A block of dough, 300 x 130 mm and up to 5 kg, lies on this part while a robot's blade shaves noodles off it. It rests on a flat steel tray that slopes 30 degrees and will be cut to the same outline. From a datum on the tray, with y up the slope, three screw heads 8.5 mm across and 5 mm high stand at x 18 and y -40, 60 and 130. Upright clips 9 mm high stand at y ±225.7. The blade swings 35 degrees to each side at a radius of 341 mm about a point at x -232, y 27, and comes down to 10 mm above the dough's seat. The tray steps sideways, from 25 mm toward that point to 105 mm away from it, and the blade's middle should stay over the part wherever it cuts. A cook may lean on the low end with 250 N. It is taken out for washing daily; 300 a year.

The blade's path sets the outline. Over its swing it bows by 341 x (1 - cos 35) = 62 mm, so a straight board would need that much extra width. I give both long edges a radius of 450 mm over a length of 450 mm, which bows them 60 mm, and set them 182 mm apart. With the block in the middle, the path over it then stays about 19 mm inside the outer edge at one end of the travel, and about 6 mm inside the hollow edge at the other.

Dough sits well on wood, and the tray carries the bending, so 9 mm plywood is enough. Routing cuts the outline and the pockets in one setting without tools of its own, and food-safe varnish seals it against washing.

Three blind pockets underneath, 9.5 mm wide and 5.5 mm deep, drop over the screw heads with 0.5 mm to spare all round and leave 3.5 mm of wood above. The clips stand 0.7 mm off each end. The board lifts straight out without a tool, yet can't slide down the slope.

The part in build123d (millimetres):

```python
"""Dough board. x and y are the brief's; z = 0 is the face under the dough, and the tray lies at z = -9."""

from build123d import *

BOARD_L, BOARD_W, BOARD_T, BOARD_R = 450, 182, 9, 450
BOARD_TIP_X = -86  # the two tips of the hollow edge
PEG_YS, PEG_D, PEG_DEPTH = (-40, 60, 130), 9.5, 5.5  # screw heads that locate the board
RISER_X = 18
CUT = Mode.SUBTRACT


def circles(points, d, plane=Plane.XY):
    """A sketch of equal holes."""
    with BuildSketch(plane) as sketch:
        with Locations(*points):
            Circle(d / 2)
    return sketch.sketch


def crescent():
    """Two equal arcs, a board's width apart."""
    with BuildSketch() as sketch:
        with BuildLine():
            tips = [(BOARD_TIP_X + x, y * BOARD_L / 2) for x, y in ((0, -1), (BOARD_W, -1), (BOARD_W, 1), (0, 1))]
            Line(tips[0], tips[1])
            RadiusArc(tips[1], tips[2], -BOARD_R)
            Line(tips[2], tips[3])
            RadiusArc(tips[3], tips[0], BOARD_R)
        make_face()
        fillet(sketch.vertices(), 1.5)
    return sketch.sketch


with BuildPart() as board:
    extrude(crescent(), BOARD_T, dir=(0, 0, -1))
    extrude(circles([(RISER_X, y) for y in PEG_YS], PEG_D, Plane.XY.offset(-BOARD_T)), PEG_DEPTH, mode=CUT)

result = board.part
```
